The deck of our scissor lift is hinged at the front and merely rests on two rollers at the rear. A loaded rack on its front edge can tip the rear up. Design the part, on the deck's centreline, that prevents this.

The rollers' axle is a 25 mm bar across the machine. Datum: the axle's centre height, and the middle of the deck's rear cross tube. The axle travels from 31 behind that tube, deck raised, to 273, deck down. It enters from the rear at assembly.

Above the datum height: the cross tube, 35 square, underside at 24.5; the deck sheet at 59.5; a rear tube 30 wide, centred 282 back, underside at 39.5.

With the deck down, a second 25 mm axle lies 53 directly below the first. Don't touch it.

The rack's 50 kg pulls up with 264 N when raised and 196 N when down.

What is wanted is a long hook, open to the rear. I cut it in one piece from 6.35 mm S355 plate. A 26 mm slot gives the axle half a millimetre above and below, so it runs free yet catches at once. The slot runs 10 mm past the axle's last position, so the lift never drives against its end.

The lower lip is a cantilever, worst when the deck is down and the axle far out. It tapers from about 32 deep near the slot's end to 12 at the tip. With 196 N at the axle, stress stays near 48 MPa over much of its length. The thin tip also passes 14 above the second axle.

The plate reaches up to the deck sheet, passes under both tubes and is welded to them; forward of the slot it wraps under the cross tube. The mouth's corners are chamfered 3 to lead the axle in, and the heel has a 20 mm radius.

The part in CadQuery (millimetres):

```python
"""Deck keeper. Hooks under the middle of the upper glide axle, so that the deck can't tip up"""

import math
import cadquery as cq

T_DECK = 2.28
T_FORK = 6.35
PIVOT_Y = 80
DECK_PIVOT_Z = 463
ARM_L = 950
RAISED = 42
GLIDE_D = 43
PROP_SLOPES = (25, RAISED)
DECK_TUBE, REAR_TUBE = (35, 35, 2), (30, 20, 2)  # the arms' ends swing under the rear one
RUNWAY_Z = DECK_PIVOT_Z + GLIDE_D / 2
DECK_LOW = RUNWAY_Z + 3
DECK_TOP = DECK_LOW + DECK_TUBE[1] + T_DECK
SOCKET_YS = (275, 755)
POST_Y = 1037
KEEPER_SLOT, KEEPER_ROOT, KEEPER_TIP = 26, 48, 25
PROP_YS = [PIVOT_Y + ARM_L * math.cos(math.radians(a)) for a in PROP_SLOPES]
REAR_TUBE_LOW = DECK_TOP - T_DECK - REAR_TUBE[1]


def rear_bay(z):
    """Upper edge of a plate that fits between the deck's last two cross tubes, from the rear; about the front tube's middle, at the height z."""
    front, rear, w, top, step = DECK_TUBE[0] / 2, POST_Y - SOCKET_YS[1], REAR_TUBE[0] / 2, DECK_TOP - T_DECK - z, REAR_TUBE_LOW - z
    return [(rear + w, step), (rear - w, step), (rear - w, top), (front, top)]


edge, seat, raised = rear_bay(DECK_PIVOT_Z), DECK_LOW - DECK_PIVOT_Z, PROP_YS[-1] - SOCKET_YS[1] - 10
front, rear, root = edge[-1][0], edge[0][0], raised - KEEPER_ROOT
keeper = (
    cq.Workplane("XY")
    .polyline([*edge, (front, seat), (root, seat), (root, -KEEPER_ROOT), (rear, -KEEPER_TIP)])
    .close()
    .extrude(T_FORK)
    .edges("|Z and <Y")
    .fillet(20)
)
slot = (
    cq.Workplane("XY")
    .center(rear, 0)
    .slot2D(2 * (rear - raised) + KEEPER_SLOT, KEEPER_SLOT)
    .extrude(T_FORK)
)
keeper = keeper.cut(slot).edges("|Z and >X").edges("not >Y").chamfer(3)

result = keeper
```
